Hold a roller that presses down on the back of a 25 mm wide belt. Datum: the middle of the roller on its axis; x along the belt, z to the front, y up.

The roller is 22 mm in diameter and 27 mm long, with a 6 mm bearing flush at each end. Its pin comes in from the front: 7.96 mm in diameter as far as the front bearing, at z 13.5, then 5.98 mm to the rear, with an M5 nut at the back. The back of its 15 mm head is at z 20.1. A sleeve on the pin fills the 17 mm between the bearings' inner rings, and a 1 mm spacer lies behind the rear bearing.

A carriage's flat underside is at y 22.5. It is 50 mm in x and 42 mm in z, with clearance holes for M3 screws from above at x ±13, z 0. A fixed plate stands at z -28, and pin and nut take 7 mm behind your part.

The belt pushes up with 34 N, and 100 N at worst. Indoors; one a year.

A solid fork keeps both pin bores in line, so I mill it from one block of 6061-T6 and anodise it black.

The legs are 29 mm apart: the roller, the 1 mm spacer and 1 mm at the front. They clear the belt's edges by 2 mm each side. At 5.5 mm thick they make the fork 40 mm deep, which leaves 1 mm between the pin's end and the fixed plate.

The front leg is bored 8 mm and the rear one 6 mm. The pin's shoulder therefore passes through the front leg and clamps the bearings' inner rings, sleeve and spacer against the rear leg alone. The pin's head stays 0.1 mm off the front leg, so tightening the nut does not squeeze the fork. If narrow bearings close that gap, a thin shim behind the spacer opens it again.

The top is 7 mm thick and 33 mm wide, to take two M3 threads at x ±13. The legs narrow to 23 mm below it, with 4.5 mm fillets. At 100 N each leg carries 50 N; beside the larger bore that falls on 82 mm², under 1 N/mm².

CAD program (CadQuery, mm):

```python
"""Roller fork. z points to the front, along the roller's axis."""

import cadquery as cq

ROLLER_Z = 338.5
ROLLER_BEARING = (6, 13, 5)  # 686
FORK_W, FORK_D, FORK_GAP, FORK_TOP_W, FORK_TOP_T, FORK_FILLET, FORK_SCREW_X = 23, 40, 29, 33, 7, 4.5, 13
PIN_NECK = 8
CARRIAGE_Z = 361

FORK_SCREWS = [(s * FORK_SCREW_X, 0) for s in (-1, 1)]
FORK_DROP = CARRIAGE_Z - ROLLER_Z
FORK_THREAD = FORK_TOP_T + 2

stem, top, under = FORK_W / 2, FORK_TOP_W / 2, FORK_DROP - FORK_TOP_T


def fork_outline():
    """Seen from the front, about the roller's axis."""
    return (
        cq.Workplane("XY")
        .polyline([(stem, 0), (stem, under), (top, under), (top, FORK_DROP), (-top, FORK_DROP), (-top, under), (-stem, under), (-stem, 0)])
        .threePointArc((0, -stem), (stem, 0))
        .close()
    )


fork = (
    fork_outline()
    .extrude(FORK_D / 2, both=True)
    .edges(cq.selectors.BoxSelector((-stem - 1, under - 1, -1), (stem + 1, under + 1, 1)))
    .fillet(FORK_FILLET)
)
gap = cq.Workplane("XY").box(FORK_TOP_W, 2 * FORK_DROP, FORK_GAP).translate((0, under - FORK_DROP, 0))
fork = (
    fork.cut(gap)
    .faces(">Z")
    .workplane(origin=(0, 0, 0))
    .cboreHole(ROLLER_BEARING[0], PIN_NECK, FORK_D / 2)
    .faces(">Y")
    .workplane(origin=(0, 0, 0))
    .pushPoints(FORK_SCREWS)
    .hole(3, FORK_THREAD)
)

result = fork
```
